A pneumatic cylinder's 40 mm bore needs a removable closure at its rear that also stops the piston. The closure's outer face rests on a 41 x 1.75 mm circlip; measure from that face inward. The housing is 41 mm across to a depth of 1.5 mm, narrows to 40 mm by 2.6 mm, and stays plain to 4.45 mm, where a relief begins. A 37.5 x 1.5 mm O-ring seals on that plain stretch. A 2.8 mm air hole in the housing wall, centred at 6.55 mm, must stay mostly open. The piston strikes with a flat pad 26 mm across, at a depth of 4.5 mm. Proof pressure is 15 bar, and each stroke may end with a blow of up to 10 kN. The circlip must always find its groove. The maker needs 10,000 a year.

The plate is round all over, so it is turned from 6061 bar and passivated. Its rim is 40.9 mm across and centres it in the 41 mm step. The rim is 1.35 mm long before its cone begins, which leaves 0.3 mm of end play, so the plate never holds the circlip out of its groove.

The O-ring groove runs from 2.5 to 4.5 mm deep. It needs a land on its inner side, so the plate is 5.5 mm thick at the edge and covers only 0.35 mm of the air hole. The piston must stop at 4.5 mm, so I sink a dish 28 mm across and 1 mm deep for its pad. The blow then lands well inside the rim, and the plate can spring a little. At 15 bar the 4.5 mm floor sees about 1.24 × 1.5 × 20²/4.5², or 37 MPa. The 2.5 mm behind the O-ring is there for the blow, which bends the rim over the circlip.

The model, in build123d:

```python
"""End plate."""

from build123d import *

BORE = 40
EDGE = 0.3  # lead-in of seats and spigots
GLAND_DEPTH = 1.2
GLAND_W = 2
SEAT_PLAY = 0.1  # on the diameter, before the housing is anodised
RING_BORE = 41
ENTRY_D = 41.4
ENTRY_L = 1.5
ENTRY_LAND = 1  # a step in the cone that centres the end plate's rim
PLATE_T = 5.5
PLATE_GLAND_AT = ENTRY_LAND + ENTRY_L  # the blow at the rear stop bends the rim behind the O-ring over the circlip
PLATE_RIM = ENTRY_LAND + 0.35  # leaves 0.3 of end play to the entry, so that the circlip always finds its groove
PLATE_CONE = ENTRY_L * (RING_BORE - BORE) / (ENTRY_D - BORE)  # length of its seat on the entry
DISH_D = 28  # its floor is the rear stop
DISH_DEPTH = 1


def half_section(*points):
    """A face to revolve about z, through (radius, z) points."""
    with BuildSketch(Plane.XZ) as sketch:
        with BuildLine():
            Polyline(*points, close=True)
        make_face()
    return sketch.sketch


def groove(inner_d, outer_d, top, width):
    """The section of a square groove from z = top downward."""
    return half_section((inner_d / 2, top), (outer_d / 2, top), (outer_d / 2, top - width), (inner_d / 2, top - width))


rim, spigot = (RING_BORE - SEAT_PLAY) / 2, (BORE - SEAT_PLAY) / 2
with BuildPart() as plate:
    revolve(half_section(
        (0, 0), (rim, 0), (rim, -PLATE_RIM), (spigot, -PLATE_RIM - PLATE_CONE),
        (spigot, EDGE - PLATE_T), (spigot - EDGE, -PLATE_T), (0, -PLATE_T)), Axis.Z)
    revolve(groove(BORE - 2 * GLAND_DEPTH, BORE, -PLATE_GLAND_AT, GLAND_W), Axis.Z, mode=Mode.SUBTRACT)
    # Dish for the piston's rear pad
    with Locations(Plane((0, 0, -PLATE_T), z_dir=(0, 0, -1))):
        Hole(DISH_D / 2, DISH_DEPTH)

result = plate.part
```
